Top end plate for a screw-driven lift; 80 a year. It joins the motor to the lift's aluminium profile and stops the carriage if it overruns.

Measure from the middle of the profile's back: x across, h outward.

- Profile end, 152 mm wide: M5 threads at x = ±63, h = 5 and 35; 5 mm dowels at x = ±48, h = 36.
- Motor on top: screw axis at x = 0, h = 36; pilot 50 mm, 3 deep; four M5 screws at ±24.75 each way from the axis.
- Two rubber buffers underneath on M6 studs at x = ±40, h = 68. Together they take 4.2 kN upward.
- On some lifts a cable arm sits on top, with M5 screws at x = -48, h = 20 and 52.

Another moving stage passes at h = 82. Motor and screw must share one axis, as their coupling forgives little.

The overrun load sets the thickness. The buffers push up at h = 68 and the nearer screws hold at h = 35, so 4.2 kN × 33 mm is 139 N m. After the motor bore and the holes, 77 mm of width is left there. At 12 mm thick that gives 75 MPa, comfortable for 6061-T6.

The blank is cut from flat-milled plate, 152 × 79 mm, which passes 3 mm behind the moving stage. All holes, the 50 mm pilot bore and the dowel features are then machined in one set-up, because that is what puts the motor on the screw's axis. One dowel has a round hole. The other has a 9 × 5 mm slot along the line between them, so their distance can't force the plate sideways.

Motor, arm and buffers screw into threads in the plate, so none needs a nut. Every plate has the arm's two threads, so one version serves all lifts.

The part in CadQuery (millimetres):

```python
"""Motor plate."""

import cadquery as cq

CLEAR = {3: 3.4, 4: 4.5, 5: 5.5, 6: 6.6, 8: 9, 10: 11, 12: 13.5}


def grid(xs, ys):
    return [(x, y) for x in xs for y in ys]


def pair(size):
    return (size, -size)


MOTOR_PILOT = 50
MOTOR_HOLES = grid(pair(24.75), pair(24.75))
PROFILE_W = 152
RAIL_X = 63
END_HOLES = grid(pair(RAIL_X), (5, 35))
PLATE_T, PLATE_DEEP = 12, 79
SCREW_H = 36
END_DOWEL_X = 48
END_DOWEL_D = 5
DOWEL_SLOT = 9
BUFFER_X = 40
BUFFER_H = 68
ARM_HOLES = [(-48, 20), (-48, 52)]


def end_plate_blank():
    """Lies on the profile's end, z = 0, with the profile's back at y = 0 and h toward -y; the profile's screws go in from the top."""
    return (
        cq.Workplane("XY")
        .box(PROFILE_W, PLATE_DEEP, PLATE_T, centered=(True, True, False))
        .translate((0, -PLATE_DEEP / 2, 0))
        .edges("|Z")
        .fillet(2)
        .faces(">Z")
        .workplane(origin=(0, 0, PLATE_T))
        .pushPoints([(END_DOWEL_X, -SCREW_H)])
        .slot2D(DOWEL_SLOT, END_DOWEL_D)
        .cutThruAll()
        .pushPoints([(x, -h) for x, h in END_HOLES])
        .hole(CLEAR[5])
        .pushPoints([(-END_DOWEL_X, -SCREW_H)])
        .hole(END_DOWEL_D)
        .pushPoints([(x, -BUFFER_H) for x in pair(BUFFER_X)])
        .hole(6)
    )


plate = (
    end_plate_blank()
    .faces(">Z")
    .workplane(origin=(0, 0, PLATE_T))
    .pushPoints([(0, -SCREW_H)])
    .hole(MOTOR_PILOT)
    .pushPoints([(x, y - SCREW_H) for x, y in MOTOR_HOLES] + [(x, -h) for x, h in ARM_HOLES])
    .hole(5)
)

result = plate
```
